Two of these halves close round a toy robot's forearm and trap its hand, which the child twists to any angle. Each robot has four halves, 400,000 a year, and one tool should make them all. No screw may show.

Measure x along the arm from the shoulder axis, and z from the seam that the halves share (mm).

- Forearm: hollow bar 17 high and 16 thick, ending at x 47.2. Each wide face has two 4.3 holes at x 39, 3.3 above and below the axis.
- Hand: stem 8 across; flange 13 across, from x 48.6 to 50.5. The palm begins at x 52.3.
- A rubber washer between bar and flange pushes the hand outward with some 30 N.

One shape can serve all four places if it mates with itself when turned over about the arm's axis. So a 2 mm peg stands on one side of the axis and its hole on the other, both 3.3 mm out. They sit on 4 mm posts that pass through the forearm's holes, and these posts carry the washer's push back into the arm. The seam is cemented, which keeps screws out of sight.

The front wall, from x 50.6 to 52, retains the flange. Its half-round notch makes an 8.25 mm bore for the stem and leaves 0.3 mm to the palm. At the rear a notch fits the bar with 0.12 mm a side.

ABS walls of 1.4 mm suit the 30 N. Outside, the closed cuff is 23.5 × 25 mm with bevelled corners, and a low band stands 1.2 mm proud on its top and bottom. Everything draws straight off the seam, so the mould needs no slide.

The model, in build123d:

```python
"""Cuff half."""

import math
from build123d import *

DRAFT = 1.0
RIB_DRAFT = 0.6
LINK_HIGH, LINK_HALF = 17, 8
CUFF_FROM, CUFF_TO, CUFF_HIGH, CUFF_HALF, CUFF_EDGE, CUFF_BLEND = 30.5, 52, 23.5, 12.5, 3, 0.8
CUFF_RIB, CUFF_RIB_HALF, CUFF_RIB_FROM = 1.2, 5, 35.5
CUFF_POST, CUFF_POST_D, CUFF_PIN = (39, 3.3), 4, 2
PIVOT_D = 8
PIVOT_PLAY = 0.25
WASHER_FITTED = 1.6
WRIST_PLAY = 0.2  # what the wrist's washer takes up before it presses
WRIST = CUFF_TO + 0.3
WRIST_FLANGE = (-3.7, -1.8)


def tan(degrees):
    return math.tan(math.radians(degrees))


def disc(d, at=(0, 0)):
    with BuildSketch() as outline:
        with Locations(at):
            Circle(d / 2)
    return outline.face()


def oblong(wide, high, r=0, at=(0, 0), angle=0):
    with BuildSketch() as outline:
        with Locations(at):
            if r:
                RectangleRounded(wide, high, r, rotation=angle)
            else:
                Rectangle(wide, high, rotation=angle)
    return outline.face()


def span(x0, x1, y0, y1, r=0):
    return oblong(abs(x1 - x0), abs(y1 - y0), r, ((x0 + x1) / 2, (y0 + y1) / 2))


def slab(outline, root, tip, edge=0, angle=DRAFT):
    """The outline at z = root, drawn in by the draft up or down to z = tip, where its edge is rounded."""
    way = 1 if tip > root else -1
    body = Solid.extrude(outline.moved(Pos(0, 0, root)), (0, 0, tip - root))
    if angle:
        body = body.draft(body.faces().sort_by(Axis.Z)[1:-1], Plane((0, 0, root), z_dir=(0, 0, way)), angle)
    return body.fillet(edge, body.faces().sort_by(Axis.Z)[-1 if way > 0 else 0].edges()) if edge else body


def rib(outline, tip, root, angle=RIB_DRAFT):
    """The outline at its tip, growing by the draft toward its root."""
    return slab(outline, tip, root, angle=-angle)


def post(at, d, tip, root, angle=RIB_DRAFT):
    return rib(disc(d, at), tip, root, angle)


def bore(at, d, z0, z1):
    return slab(disc(d, at), z0, z1, angle=0)


def turned(points, at=(0, 0), edges=()):
    """A profile of (r, z) revolved about z; edges: (index of a point, its radius)."""
    with BuildPart() as body:
        with BuildSketch(Plane.XZ) as profile:
            Polygon(*points, align=None)
            for k, r in edges:
                fillet(profile.vertices().sort_by_distance(points[k])[0], r)
        revolve(axis=Axis.Z)
    return body.solid().moved(Pos(*at))


def socket(at, mouth, end, d, draft=0, lead=0.3):
    """A hole with a lead-in at its mouth; with draft, it has its size 3 deep."""
    way, r = math.copysign(1, end - mouth), d / 2 + 3 * tan(draft)
    return turned([(0, mouth), (r + lead, mouth), (r, mouth + way * lead), (r - abs(end - mouth) * tan(draft), end), (0, end)], at)


def peg(at, d, root, tip, lead=0.3):
    """A straight pin with a lead-in at its tip."""
    return turned([(0, root), (d / 2, root), (d / 2, tip - math.copysign(lead, tip - root)), (d / 2 - lead, tip), (0, tip)], at)


def along_x(solid):
    """A solid built about z, laid along x."""
    return solid.moved(Plane.YZ.location)


def upper(solid):
    return solid.split(Plane.XY, Keep.TOP)


def link_end():
    return WRIST + WRIST_FLANGE[0] - WASHER_FITTED + WRIST_PLAY


def link_bar(inset=0, start=2, end=None):
    return slab(span(start + inset, (end or link_end()) - inset, inset - LINK_HIGH / 2, LINK_HIGH / 2 - inset, 2 - inset), 0, LINK_HALF - inset, 1.7 - inset, 2)


def cuff_body(inset=0):
    with BuildPart() as body:
        add(slab(span(CUFF_FROM + inset, CUFF_TO - inset, inset - CUFF_HIGH / 2, CUFF_HIGH / 2 - inset), 0, CUFF_HALF - inset))
        chamfer(body.faces().sort_by(Axis.Z)[-1].edges().filter_by(Axis.X), CUFF_EDGE - 0.6 * inset)
        if not inset:
            fillet([edge for edge in body.edges() if edge.center().Z > 0.1], CUFF_BLEND)
    return body.solid()


CUFF_POSTS = [(CUFF_POST[0], side * CUFF_POST[1]) for side in (1, -1)]


def cuff_notches():
    return [link_bar(-0.12, CUFF_FROM - 3, CUFF_FROM + 5), upper(along_x(bore((0, 0), PIVOT_D + PIVOT_PLAY, CUFF_TO - 3, CUFF_TO + 2)))]


pin, hole = CUFF_POSTS
with BuildPart() as cuff:
    add(cuff_body())
    add(slab(span(CUFF_RIB_FROM, CUFF_TO - 0.3, -CUFF_HIGH / 2 - CUFF_RIB, CUFF_HIGH / 2 + CUFF_RIB, 1), 0, CUFF_RIB_HALF, 0.7, 2))
    add([cuff_body(1.4), *cuff_notches()], mode=Mode.SUBTRACT)
    add([post(at, CUFF_POST_D, 0, CUFF_HALF - 0.7) for at in CUFF_POSTS])
    add(peg(pin, CUFF_PIN, 0, -4))
    add(socket(hole, 0, 7, CUFF_PIN + 0.1), mode=Mode.SUBTRACT)

result = cuff.part
```
